A spray drone of up to 60 kg lands on two skids, and this is the left one; 100 are needed a year. Along the skid from its middle, forward negative, two leg fittings with 25.2 mm bores cover 48 to 92 mm on either side. Each is pinned by an M4 bolt at 85 mm, square to a leg that leans 21° inward, so the bolt rises 21° toward the outside. A fogger's foot with a 25.4 mm bore slides on from the front and is bolted level at -183 mm. A foam sleeve covers 96 to 246 mm at the rear. Rubber plugs for walls of 2 to 3 mm close the ends. In a nose-down landing half the weight, 295 N, can bear on the front end. The ground is wet, rough and soaked with pesticide.

Fittings slide on from both ends, so the skid is a straight tube of constant diameter, 25 mm outside. Phenolic laminate resists the chemicals and weighs about 100 g here, half as much as aluminium of the same size. It is sawn to 500 mm and drilled in a jig.

The wall is 2 mm. With 295 N at the front end, the tube bends most at the front leg fitting's edge, 158 mm back: 46.6 N m over 770 mm³ gives 60 N/mm². That leaves a modest reserve, so a drop test has to confirm it.

The three cross holes are 4.2 mm. The one for the fogger is level, so it pierces the sides, where vertical bending causes least stress. The two at ±85 mm tilt by 21° to follow the leg bolts, which makes this skid left-handed.

CAD program (CadQuery, mm):

```python
"""Left skid."""

import math
import cadquery as cq

GEAR_D = 25
GEAR_WALL = 2
BOLT_HOLE = 4.2
SKID_L = 500
LEG_Y = 70
LEG_LEAN = 21
TEE_BOLTS = (15, 31)
FOG_Y = -183
BOTH = (1, -1)


def sin(a):
    return math.sin(math.radians(a))


def cos(a):
    return math.cos(math.radians(a))


def skid_holes(hand):
    """Each cross hole's middle and direction: square to the legs, and level under the fogger."""
    places = [(s * (LEG_Y + TEE_BOLTS[0]), LEG_LEAN) for s in BOTH] + [(FOG_Y, 0)]
    return [((0, y, 0), (cos(lean), 0, hand * sin(lean))) for y, lean in places]


hand = 1

tube = (
    cq.Workplane("ZX")
    .circle(GEAR_D / 2)
    .circle(GEAR_D / 2 - GEAR_WALL)
    .extrude(SKID_L / 2, both=True)
)
for centre, out in skid_holes(hand):
    bore = (
        cq.Workplane(cq.Plane(origin=centre, xDir=(0, 1, 0), normal=out))
        .circle(BOLT_HOLE / 2)
        .extrude(GEAR_D, both=True)
    )
    tube = tube.cut(bore)

result = tube
```
